On a camera rover built 50 times a year, this piece turns with the pan servo and holds a cased camera (135 g, centred 32 mm above its tilt bolt) at any tilt that the user sets by hand. Measured from the middle of the servo horn's top face, x toward the lens and y left, the cross horn is 36 mm long in x and 19 in y, with 1.6 mm screw holes at x ±12.5 for two 2 × 4 screws, no longer, as the servo's lid lies close below, and a central 2 × 7 screw into the shaft; all three have 3.6 mm heads and are driven from above. The tilt bolt runs along y at z 14 mm: an M5 thumbscrew with a 21.5 mm shank enters from the right and meets a domed nut, 8 mm across flats with a 4 mm hexagon, which must stay put when the screw is out; the camera brings two fingers, 3 mm thick, 3.2 mm apart and 14.6 mm round at the end.

Friction has to hold 1.32 N × 32 mm = 42 N·mm, so two fingers between three prongs give at least three rubbing faces. The slots are 3.2 mm, the middle prong 3 and the outer ones 3.2.

Tightening closes 0.2 mm of play and bends the right prong over 10.7 mm. The piece is printed disc down, so this acts across the layers. In PLA it gives about 25 MPa by simple beam, which leaves no margin for a prong that is clamped again and again. So the material is PETG, at about 2 GPa against PLA's 3: the same bend gives 25 × 2/3 = 17 MPa, and its layers bond at least as well. The slots end round, extra perimeters help, and the thumbscrew is for fingers only.

The left prong carries a boss with a hexagon pocket. Two crush ribs at its floor keep the nut in. The boss rises at 45° and needs no support.

A 36 mm disc, 2.5 thick, covers the horn and takes its two screws. The central screw goes down a 4.2 mm gap in the middle prong and clamps a 1.5 mm web and the horn onto the shaft.

CAD program (CadQuery, mm):

```python
"""Camera support. Disc with the three prongs of the GoPro mount and a boss for the domed nut. Origin: middle of the underside."""

import math

import cadquery as cq

PLAY = 0.2  # a side, between a print and what slides into it
LEAD_IN = 0.4
CRUSH_RIB_D, CRUSH = 1.6, 0.15  # ribs that are pressed flat by so much, whatever the print's error
SMALL_CLEAR = 2.3
SMALL_HEAD_D = 3.6
ARM_SCREW_R = 12.5
DISC_D, DISC_T, DISC_EDGE, DISC_SINK = 36, 2.5, 1.7, 0.9
DISC_WEB = 1.5  # the servo's own screw clamps disc and horn together onto the spline
FINGER_T, FINGER_GAP = 3, 3.2  # GoPro mount
PRONG_D, PRONG_OUTER, PRONG_PLAY, PRONG_EDGE, PRONG_ROUND = 15, 3.2, 0.2, 0.7, 1  # for PETG: the right prong bends by the play at every tightening, too far for PLA's layers
PRONG_MID, PRONG_GAP = FINGER_GAP - PRONG_PLAY, FINGER_T + PRONG_PLAY
PRONG_ROOT, PRONG_ROOT_R = 3.3, 1
PRONG_SPLIT = 4.2  # the way for the servo's screw parts the middle prong squarely, so that it leaves no feather edges
PRONGS_W = PRONG_MID + 2 * (PRONG_GAP + PRONG_OUTER)
BOLT_H = 14
M5_CLEAR = 5.3
NUT_BOSS_D, NUT_BOSS_L, M5_NUT_AF, M5_NUT_H = 12.5, 5, 8, 4  # DIN 1587 M5
NUT_RIB_L = 2  # the nut's ribs end short of the boss's thin mouth
DOMED_NUT_Y = PRONGS_W / 2 + NUT_BOSS_L - M5_NUT_H - PLAY


def hexagon(across_flats, rotation=0):
    """The corners of a hexagon, the first at the angle of rotation."""
    r = across_flats / 2 / math.cos(math.radians(30))
    angles = [math.radians(rotation + 60 * i) for i in range(6)]
    return [(r * math.cos(a), r * math.sin(a)) for a in angles]


def crush_rib(length):
    """A round rib along y, mostly sunk in its wall, with a tapered nose."""
    return (
        cq.Workplane("XY")
        .polyline([
            (0, 0),
            (CRUSH_RIB_D / 2, 0),
            (CRUSH_RIB_D / 2, length - 1),
            (CRUSH_RIB_D / 4 - 0.1, length),
            (0, length),
        ])
        .close()
        .revolve(360, (0, 0, 0), (0, 1, 0))
    )


support = (
    cq.Workplane("XY")
    .circle(DISC_D / 2)
    .extrude(DISC_T)
    .faces(">Z").edges().fillet(DISC_EDGE)
    .faces("<Z").edges().chamfer(LEAD_IN)
)

prongs = (
    cq.Workplane("XZ")
    .moveTo(-PRONG_D / 2, DISC_T)
    .lineTo(PRONG_D / 2, DISC_T)
    .lineTo(PRONG_D / 2, BOLT_H)
    .threePointArc((0, BOLT_H + PRONG_D / 2), (-PRONG_D / 2, BOLT_H))
    .close()
    .extrude(PRONGS_W / 2, both=True)
)
gaps = (
    cq.Workplane("YZ")
    .pushPoints([(s * (PRONG_MID + PRONG_GAP) / 2, PRONG_ROOT + DISC_D / 2) for s in (-1, 1)])
    .rect(PRONG_GAP, DISC_D)
    .extrude(PRONG_D, both=True)
    .edges("|X").fillet(PRONG_ROOT_R)
)
support = support.union(prongs).cut(gaps)
support = (
    support.edges("%CIRCLE")
    .filter(lambda e: abs(e.radius() - PRONG_D / 2) < 0.01 and abs(e.Center().y) < PRONGS_W / 2 - 1)
    .chamfer(PRONG_EDGE)  # lead-in for the camera's fingers
)
support = (
    support.edges("%CIRCLE")
    .filter(lambda e: abs(e.radius() - PRONG_D / 2) < 0.01 and e.Center().y < -PRONGS_W / 2 + 0.1)
    .fillet(PRONG_ROUND)
)

boss = (
    cq.Workplane("XZ", origin=(0, PRONGS_W / 2, 0))  # the boss rises at 45 degrees from below
    .moveTo(0, BOLT_H - 1.9)
    .ellipse(PRONG_D / 2 - PLAY, PRONG_D / 2 + 1.7)
    .workplane(offset=-NUT_BOSS_L)
    .moveTo(0, BOLT_H)
    .ellipse(NUT_BOSS_D / 2, NUT_BOSS_D / 2 + PLAY)
    .loft()
)
bolt = cq.Workplane("XZ", origin=(0, 0, BOLT_H)).circle(M5_CLEAR / 2).extrude(DISC_D / 2, both=True)
nut = (
    cq.Workplane("XZ", origin=(0, DOMED_NUT_Y, BOLT_H))
    .polyline(hexagon(M5_NUT_AF + 2 * PLAY, 30))
    .close()
    .extrude(-NUT_BOSS_L)
)
support = support.union(boss).cut(bolt).cut(nut)

for s in (-1, 1):  # two ribs keep the nut in while the thumbscrew is out
    rib_x = s * (M5_NUT_AF - 2 * CRUSH + CRUSH_RIB_D) / 2
    support = support.union(crush_rib(NUT_RIB_L).translate((rib_x, DOMED_NUT_Y, BOLT_H)))

support = (
    support.copyWorkplane(cq.Workplane("XY", origin=(0, 0, DISC_T)))
    .pushPoints([(s * ARM_SCREW_R, 0) for s in (-1, 1)])
    .cboreHole(SMALL_CLEAR, SMALL_HEAD_D + 2 * PLAY, DISC_SINK)
)

# the servo's screw goes down through the middle prong
screw_way = (
    cq.Workplane("XY", origin=(0, 0, PRONG_ROOT))
    .rect(PRONG_SPLIT, PRONG_MID + PRONG_GAP)
    .extrude(DISC_D)
)
support = (
    support.cut(screw_way)
    .copyWorkplane(cq.Workplane("XY", origin=(0, 0, PRONG_ROOT)))
    .pushPoints([(0, 0)])
    .cboreHole(SMALL_CLEAR, SMALL_HEAD_D + 2 * PLAY, PRONG_ROOT - DISC_WEB)
)

result = support
```
